The two outer phases of a 100 A tap-off unit leave the outlet 25 mm from the middle one and reach their fuses at 36 mm, so each needs a conductor that makes this step, to the left in one case and to the right in the other. From the centre of the outlet jaw, the isolating jaw's centre is 72 mm along and 11 mm outward; both jaws have feet 18 mm long and 15 mm wide, the first on the conductor's rear face and the second on its front. The insulating deck behind it has a pilot for a 3.5 mm screw at 35 mm along and 5.5 mm outward, and two pegs 15.3 mm apart astride the far end; at most 3.5 A/mm² is allowed, a fault peaks at 11 kA with the next conductor 25 mm away, and 20,000 a year are needed.

Left and right versions would need two dies. A flat link cranked in its own plane needs one, because turning it over gives the other hand. It is pierced and blanked from 3 mm copper strip, and silver-plated with its jaws.

- **Width:** 15 mm, which matches the jaws' feet and fits between the pegs with 0.15 mm a side.
- **Crank:** it runs from 22 to 48 mm along, so both feet lie on straight lengths.
- **Neck:** the crank is 14.4 mm wide, and the 3.7 mm screw hole leaves 10.7 x 3 = 32 mm². That is 3.1 A/mm² at 100 A.
- **Ends:** they run 2 mm past each foot, which leaves a ledge for the weld.
- **Fault:** 2 × 10⁻⁷ × 11,000² / 0.025 = 970 N/m, or 91 N on the 94 mm link. The screw sits near the middle to take it, and the pegs stop the link turning.

The model, in OpenSCAD:

```openscad
// Outer link. The outlet jaw's centre is at [-60, 25], not at the origin:
// from there, along is -X and outward is +Y. The rear face lies on Z = 0.

$fn = 96;

eps = 0.01;

BUS_PITCH = 25;
POLE = 36;
FUSE_X = -60;
REACH = 72;
SUPPLY_X = FUSE_X - REACH;
BAR_T = 3;
BAR_W = 15;
BAR_HOLE = 3.7;
JAW_W = 18;
CRANK_IN = [-108, -82];
LINK_SCREW_X = (CRANK_IN[0] + CRANK_IN[1]) / 2;
BLANK_R = 1.4;

TAIL = JAW_W / 2 + 2;
path = [
    [SUPPLY_X - TAIL, POLE],
    [CRANK_IN[0], POLE],
    [CRANK_IN[1], BUS_PITCH],
    [FUSE_X + TAIL, BUS_PITCH]
];
holes = [[LINK_SCREW_X, (POLE + BUS_PITCH) / 2]];

mitres = [
    0,
    (path[2].y - path[0].y) / BAR_W,
    (path[3].y - path[1].y) / BAR_W,
    0
];

// One point on the edge of the bar, s = 1 or -1 for the side.
function edge(i, s) = path[i] + s * [-mitres[i], BAR_W / 2];

// Rounds the inner corners, then the outer ones.
module rounded(r) {
    offset(r = r) offset(delta = -r)
        offset(r = -r) offset(delta = r)
            children();
}

module blank() {
    rounded(BLANK_R)
        polygon(concat(
            [for (i = [0:3]) edge(i, 1)],
            [for (i = [3:-1:0]) edge(i, -1)]
        ));
}

module rounds(points, d, z0, z1) {
    for (p = points)
        translate([p.x, p.y, z0])
            cylinder(d = d, h = z1 - z0);
}

difference() {
    linear_extrude(height = BAR_T) blank();
    rounds(holes, BAR_HOLE, -eps, BAR_T + eps);
}
```
